- Sits between a robot's tool flange and the torch's shock sensor, and keeps welding current out of the wrist's bearings.
- Flange: ISO 9409-1-63-4-M6, with a 40 mm register 6 mm deep, four M6 threads on a 63 mm circle, and a 6 mm dowel on the same circle, midway between two threads.
- Sensor: base 84 mm across with a 34 mm spigot 3 mm long, four M5 screws on a 72 mm circle, and a 4 mm dowel 34 mm from the axis, 35° counter-clockwise from one of the screws as seen from the torch.
- A torch cable with an end 21 mm across passes through the middle.
- Load: 6 kg, up to 7 N m of bending; the sensor gives way in a crash.
- Up to 36 V of welding voltage, with spatter, dust and heat near by.
- The torch must return to the same angle after it has been removed.
- Yearly need: 400.

No metal may run from flange to sensor, so each side gets its own screws and its own dowel, and none goes right through. That sets the thickness at 20 mm.

The M6 screws lie in wells with 6.4 mm of laminate under their washers. Their heads end 6 mm below the front face, and the sensor's base closes the wells, so dust can't bridge that gap. The sensor's M5 screws go into M8 threaded inserts, turned 22.5° from the wells, which leaves 3.4 mm of laminate between them.

Phenolic laminate insulates, stands heat and doesn't creep under a screw as softer plastics do. A 40 mm spigot, 5.5 mm long, centres the disc in the flange, and its 34 mm bore takes the sensor's spigot and passes the cable. The outside is 88 mm.

It is turned from bar, so spigot and bore run true to each other, then drilled, reamed and tapped.

CAD program (OpenSCAD, mm):

```openscad
// Insulating disc.

$fn = 96;

EPS = 0.01;
LEAD = 0.5;
SLIP = 0.04;
DRILL_POINT = 140;

REGISTER = 40;
REGISTER_DEEP = 6;

// M6 tool screws, with washers
TOOL_SCREW_PCD = 63;
TOOL_SCREW_CLEARANCE = 6.6;
TOOL_SCREW_GRIP = 8;
WASHER_D = 12;
WASHER_THICK = 1.6;
// The thickness that the screws clamp, without their washers.
CLAMPED = TOOL_SCREW_GRIP - WASHER_THICK;

// Dowels, half in each piece.
TOOL_DOWEL_D = 6;
TOOL_DOWEL_LENGTH = 16;

DISC_D = 88;
DISC_THICK = 20;
DISC_BORE = 34;

// M8 inserts
INSERT_D = 8;
INSERT_LENGTH = 8;
INSERT_PITCH = 1.25;
INSERT_DRILL = 6.8;
INSERT_PCD = 72;

SENSOR_DOWEL_D = 4;
SENSOR_DOWEL_LENGTH = 10;

function polar(radius, angle) = [radius * cos(angle), radius * sin(angle)];

function circle_of(count, pcd, first = 0) =
    [for (k = [0 : count - 1]) polar(pcd / 2, first + 360 * k / count)];

// A blind hole down from z = 0, with its narrower pilot hole and drill point below.
module blind_hole(d, depth, pilot_d, pilot_depth) {
    rotate_extrude()
        polygon([
            [0, EPS],
            [d / 2, EPS],
            [d / 2, -depth],
            [pilot_d / 2, -depth],
            [pilot_d / 2, -pilot_depth],
            [0, -pilot_depth - pilot_d / 2 / tan(DRILL_POINT / 2)]
        ]);
}

// Threads, blind and two pitches deeper than the screws reach.
module tapped(d, length, pitch, drill) {
    depth = length + 2 * pitch;
    blind_hole(d, depth, drill, depth + 2 * pitch);
}

module reamed(d, length) {
    depth = length / 2 + 0.5;
    blind_hole(d, depth, d - 0.2, depth + 1);
}

module insulating_disc() {
    bore = DISC_BORE / 2;
    spigot = (REGISTER - SLIP) / 2;
    rim = DISC_D / 2;
    bottom = LEAD - REGISTER_DEEP;

    rotate_extrude($fn = 288)
        polygon([
            [bore, bottom],
            [spigot - LEAD, bottom],
            [spigot, bottom + LEAD],
            [spigot, 0],
            [rim - LEAD, 0],
            [rim, LEAD],
            [rim, DISC_THICK - LEAD],
            [rim - LEAD, DISC_THICK],
            [bore + LEAD, DISC_THICK],
            [bore, DISC_THICK - LEAD]
        ]);
}

difference() {
    insulating_disc();

    for (at = circle_of(4, TOOL_SCREW_PCD, 22.5))
        translate(at) {
            // wells of the tool screws
            translate([0, 0, CLAMPED])
                cylinder(d = WASHER_D + 1, h = DISC_THICK - CLAMPED + EPS);
            // tool screws
            translate([0, 0, -EPS])
                cylinder(d = TOOL_SCREW_CLEARANCE, h = CLAMPED + 2 * EPS);
        }

    // tool dowel
    translate(polar(TOOL_SCREW_PCD / 2, 67.5))
        rotate([180, 0, 0])
            reamed(TOOL_DOWEL_D, TOOL_DOWEL_LENGTH);

    // inserts
    for (at = circle_of(4, INSERT_PCD, 45))
        translate([at.x, at.y, DISC_THICK])
            tapped(INSERT_D, INSERT_LENGTH, INSERT_PITCH, INSERT_DRILL);

    // sensor's dowel
    translate([0, 0, DISC_THICK])
        translate(polar(34, 260))
            reamed(SENSOR_DOWEL_D, SENSOR_DOWEL_LENGTH);
}
```
